Four circuit boards of a laboratory machine stand upright behind its mechanism, facing a removable rear panel. One part carries them.

Datum: deck top (H), the boards' centreline (X, right positive), and the part's front plane (Y, rearward).
- Boards 190 wide. Three are 70 high, centred at H 65, 145 and 225; one is 100 high, at H 320. Each has six standoffs, pressed into 4.2 mm holes: X 0 and ±90, 5 mm inside its upper and lower edges. Board backs at Y 8.
- Four motor leads pass through between boards with plugs on, in 24 × 10 mm grommets: at (−40, 185), (−40, 265), (32, 265), (68, 265).
- Two M4 screws come up through the 8 mm deck at X −54 and +56, Y 14.
- Room: X −122 to +125, Y 0 to 48, H 395.
- Plugging in pushes forward with 20 N, up to H 355.
- Dry air; 250 a year.

I use one upright sheet with its edges turned back. Galvanised DX51D, 2 mm thick, needs no paint in dry air. It is laser-cut and folded, then drilled for standoffs and nuts.

The sheet is 224 mm wide, so 22 mm remains outside the outer standoffs. It ends at H 382. Two side flanges, 14 mm deep, stiffen it over nearly the whole height. A foot flange 22 mm deep stands on the deck and carries two M4 clinch nuts, since the screws come from below. The side flanges begin 6 mm above the deck, so they do not meet the foot's bend.

Standoffs 8 mm long start flush with the sheet's front and hold the boards at Y 8, 6 mm clear of the metal. The lead slots lie exactly in the 10 mm gaps between boards.

Nothing holds the top, so the foot takes the plugging force: 20 N × 354 mm = 7.1 N m. Over 214 × 2²/6 = 143 mm³ that averages 50 MPa, with more near the two screws. The tray will spring a little; a hand behind the board helps.

The model, in CadQuery:

```python
"""Board tray, drawn in the machine's coordinates: the brief's X 0, Y 0 and H 0 lie at x = 124, y = 420 and z = 240."""

import cadquery as cq


def about(middle, size):
    return middle - size / 2, middle + size / 2


def mid(span):
    return (span[0] + span[1]) / 2


SHEET = 2
DECK_TOP = 240
PLUG_HOLE = (24, 10)
BOARD_TRAY_X, BOARD_TRAY_Y, BOARD_TRAY_TOP = (12, 236), 420, 622
BOARD_W, DRIVER_H, MAIN_H, BOARD_INSET = 190, 70, 100, 5
DRIVER_BOARDS = [(mid(BOARD_TRAY_X), 305 + 80 * k) for k in range(3)]  # (x, z)
MAIN_BOARD = (mid(BOARD_TRAY_X), 560)
MOTOR_PLUGS = [-68 + 36 * k for k in range(4)]  # towards -x from the board's middle
TRAY_LEAD_HOLES = [(DRIVER_BOARDS[n][0] - MOTOR_PLUGS[k], DRIVER_BOARDS[n][1] + 40) for n, k in ((1, 3), (2, 0), (2, 1), (2, 3))]


def board_holes(height):
    return [(u, v) for u in (*about(0, BOARD_W - 2 * BOARD_INSET), 0) for v in about(0, height - 2 * BOARD_INSET)]


CLINCH = {4: (5.4, 7.9, 2)}  # shank, body and height of the nut
BOARD_TRAY_SCREWS = [(x, BOARD_TRAY_Y + 14) for x in (70, 180)]
BOARD_POSTS = [
    (x + u, z + v)
    for (x, z), height in [(MAIN_BOARD, MAIN_H)] + [(at, DRIVER_H) for at in DRIVER_BOARDS]
    for u, v in board_holes(height)
]

(x0, x1), y, bend = BOARD_TRAY_X, BOARD_TRAY_Y, 2 * SHEET

# Back and side flanges
back = (
    cq.Workplane("XY", origin=(0, 0, DECK_TOP + bend + 2))
    .moveTo(x0, y + 14)
    .lineTo(x0, y + bend)
    .tangentArcPoint((x0 + bend, y), relative=False)
    .lineTo(x1 - bend, y)
    .tangentArcPoint((x1, y + bend), relative=False)
    .lineTo(x1, y + 14)
    .lineTo(x1 - SHEET, y + 14)
    .lineTo(x1 - SHEET, y + bend)
    .tangentArcPoint((x1 - bend, y + SHEET), relative=False)
    .lineTo(x0 + bend, y + SHEET)
    .tangentArcPoint((x0 + SHEET, y + bend), relative=False)
    .lineTo(x0 + SHEET, y + 14)
    .close()
    .extrude(BOARD_TRAY_TOP - (DECK_TOP + bend + 2))
)

# Foot that stands on the deck
foot = (
    cq.Workplane("YZ", origin=(x0 + bend + 1, 0, 0))
    .moveTo(y, DECK_TOP + 15)
    .lineTo(y, DECK_TOP + bend)
    .tangentArcPoint((y + bend, DECK_TOP), relative=False)
    .lineTo(y + 22, DECK_TOP)
    .lineTo(y + 22, DECK_TOP + SHEET)
    .lineTo(y + bend, DECK_TOP + SHEET)
    .tangentArcPoint((y + SHEET, DECK_TOP + bend), relative=False)
    .lineTo(y + SHEET, DECK_TOP + 15)
    .close()
    .extrude(x1 - x0 - 2 * (bend + 1))
)

post_holes = cq.Workplane("XZ", origin=(0, y, 0)).pushPoints(BOARD_POSTS).circle(4.2 / 2).extrude(-SHEET)
lead_holes = (
    cq.Workplane("XZ", origin=(0, y, 0))
    .pushPoints(TRAY_LEAD_HOLES)
    .rect(*PLUG_HOLE)
    .extrude(-SHEET)
    .edges("|Y")
    .fillet(4.9)
)

# Holes for the clinch nuts that carry the thread in thin sheet
clinch_holes = (
    cq.Workplane("XY", origin=(0, 0, DECK_TOP))
    .pushPoints(BOARD_TRAY_SCREWS)
    .circle(CLINCH[4][0] / 2)
    .extrude(SHEET)
)

tray = back.union(foot).cut(post_holes).cut(lead_holes).cut(clinch_holes)

result = tray
```
